- Ties the two side walls of a carrying rack together at the top and holds its two folding handles. One per rack, 3,000 a year.
- Datum: middle of the part, x towards the walls, y rearwards, z from its underside.
- Walls: inner faces at x ±132, tops at z 14. At each end two M3 screws enter 7.2 mm, at y ±53.5, z 9.
- Handle rods: 3.2 diameter, along y from −53.4 to 54.7, at x ±20, z 9. An M4 × 3 set screw bears on each front end.
- Handles: 94 wide, 8 thick, reaching 57 from their rods. They fold outwards and must lie below the wall tops.
- Lift: 300 N, as 75 N upwards at each of four eyes, y ±43.
- The top frame's underside is at z −9.6; it must slide freely.
- Washed and dried at 70 °C.

The lift bends this part over 264 mm, with 150 N at each rod: 150 × 112 = 16,800 N·mm. A flat 3 mm plate would bend about 6 mm and has no room for end threads. A channel solves both, and its section is constant, so I extrude it in 6063-T6 and saw it to length.

The 3 mm floor has no drain; washing water is tipped out. The rims are 6 mm thick and 14 mm high, level with the walls, which brings the stress at the rod holes to about 40 MPa. Between them, 101 mm takes a 94 mm handle. The floor lies 6 mm below the rods, so the folded grips rest on it.

Each rod hole is drilled from the front, through the front rim and 4 mm into the rear one, which stays closed. The front rim is tapped M4, so its screw clamps the rod against the seat's floor. The end holes are tapped M3, 10.5 mm deep.

The model, in CadQuery:

```python
"""Top plate."""

from math import radians, tan
import cadquery as cq

WIDTH = 288
PLATE_T = 12
INNER = WIDTH / 2 - PLATE_T
TOP_L, TOP_W, TOP_H = 2 * INNER, 113, 14
RIM, FLOOR, TOP_R = 6, 3, 0.5
AXIS_H = 9  # rods and screws over its underside
RIM_YS = (-(TOP_W - RIM) / 2, (TOP_W - RIM) / 2)
M3 = 3
M3_CORE = 2.5
M4, M4_CORE = 4, 3.3
END_TAP, END_DRILL, SET_TAP = 10.5, 12.5, 4.2
POINT = tan(radians(31))  # slope of a drill's point
ROD_XS = (-20, 20)
ROD_SEAT = 4


def blind_hole(d, depth, thread=0, thread_depth=0):
    """A drilled hole with its point, from z = 0 downward, tapped if a thread is given."""
    hole = (
        cq.Workplane("XZ")
        .polyline([(0, 0), (0, -depth - d / 2 * POINT), (d / 2, -depth), (d / 2, 0)])
        .close()
        .revolve(360, (0, 0), (0, 1))
    )
    if thread:
        hole = hole.union(cq.Workplane("XY").circle(thread / 2).extrude(-thread_depth))
    return hole


def top_section():
    """The extruded channel of the top plate."""
    outer, inner = TOP_W / 2, TOP_W / 2 - RIM
    return (
        cq.Sketch()
        .polygon([
            (-outer, 0),
            (outer, 0),
            (outer, TOP_H),
            (inner, TOP_H),
            (inner, FLOOR),
            (-inner, FLOOR),
            (-inner, TOP_H),
            (-outer, TOP_H),
            (-outer, 0),
        ])
        .vertices()
        .fillet(TOP_R)
    )


top = cq.Workplane("YZ").placeSketch(top_section()).extrude(TOP_L / 2, both=True)

end_hole = blind_hole(M3_CORE, END_DRILL, M3, END_TAP)
for s in (-1, 1):
    for y in RIM_YS:
        top = top.cut(end_hole.rotate((0, 0, 0), (0, 1, 0), s * 90).translate((s * TOP_L / 2, y, AXIS_H)))

rod_hole = blind_hole(M4_CORE, TOP_W - RIM + ROD_SEAT, M4, SET_TAP).rotate((0, 0, 0), (1, 0, 0), 90)
for x in ROD_XS:
    top = top.cut(rod_hole.translate((x, -TOP_W / 2, AXIS_H)))

result = top
```
